A three-phase 50 Hz mains transformer has three upright core limbs, joined by one yoke below and one above. The upper yoke goes on last, when the coils are already in place.

- Each limb is 100 mm wide and 160 mm deep. Their axes are 210 mm apart, so the core is 520 mm wide.
- The outer limbs end in 45° mitres, the middle limb in a 90° point.
- The limbs are stacked in five packets, each 32 mm deep. From back to front their ends reach 3, 6, 9, 12 and 15 mm further into the yoke than a mitre through the window's corner would.
- Each phase puts 231 V on 48 turns. At that voltage the flux density should lie between 1.3 and 1.5 T.
- Steel channels 100 mm high press on the yoke's front and back. Their bolts pass 276 mm to either side of the middle.
- 400 yokes a year.

The yoke carries the same flux as a limb, so it gets the same section, 100 x 160 mm. With about 4% lost between the sheets that is 0.0154 m², and the flux density is 231 / (4.44 x 50 x 48 x 0.0154) = 1.41 T.

Grain-oriented steel conducts flux well only along its rolling direction. The strips therefore run lengthwise and end at 45°, where the flux turns from limb to yoke. A V-notch in the inner edge takes the middle limb's point.

The joints follow the limbs' five packets. The outer edge shortens from 514 to 490 mm, and the notch deepens from 53 to 65 mm. Only the few sheets beside each step are bridged by steel in the next packet: half a packet's flux, 16 mm at 1.41 T, would need 16 x 1.41 / 3 = 7.5 T in the 3 mm of overlap, and the steel saturates near 2 T. The rest crosses the mitres as in a butt joint, at 1.0 T square to their 45° faces. A gap of 0.1 mm at both ends of a limb takes 2 x 0.0001 x 1.0 / (4π x 10⁻⁷) = 160 ampere-turns at the peak. On 48 turns that is 2.3 A rms, 2% of the rated 108 A, so the mitres must be pushed tight before the channels are bolted up. Since the steps all go one way, the yoke laps onto the limbs from one side. With alternating steps, its packets would have to be threaded between those of the limbs, above finished coils.

The clamping bolts pass outside the ends, so no hole narrows the section. Strips are sheared, notched, stacked and varnished.

The part in OpenSCAD (millimetres):

```openscad
// Transformer yoke.

$fn = 96;

// 75 kVA, 400 / 600 V, 48 / 72 turns, 1.41 T; 1.65 T at 440 V and 47 Hz
limbs = 3;
limb = 100;
stack = 160;
window_w = 110;

lap_steps = [3, 6, 9, 12, 15];  // how far the mitres of each packet of the core are set off

core_width = limbs * (limb + window_w) - window_w;

a = limb / 2;
w = core_width / 2;

module outline(s) {
    polygon([
        [s - w, 0],
        [w - s, 0],
        [w - 2 * a - s, 2 * a],
        [a + s, 2 * a],
        [0, a - s],
        [-a - s, 2 * a],
        [2 * a + s - w, 2 * a]
    ]);
}

// Step-lap strips: the mitres move on one way from packet to packet, so a yoke laps on the limbs from one side and is never caught between two packets.
module mitred() {
    packet = stack / len(lap_steps);
    rotate([90, 0, 0])
        for (k = [0 : len(lap_steps) - 1])
            translate([0, 0, k * packet - stack / 2])
                linear_extrude(height = packet)
                    outline(lap_steps[k]);
}

mitred();
```
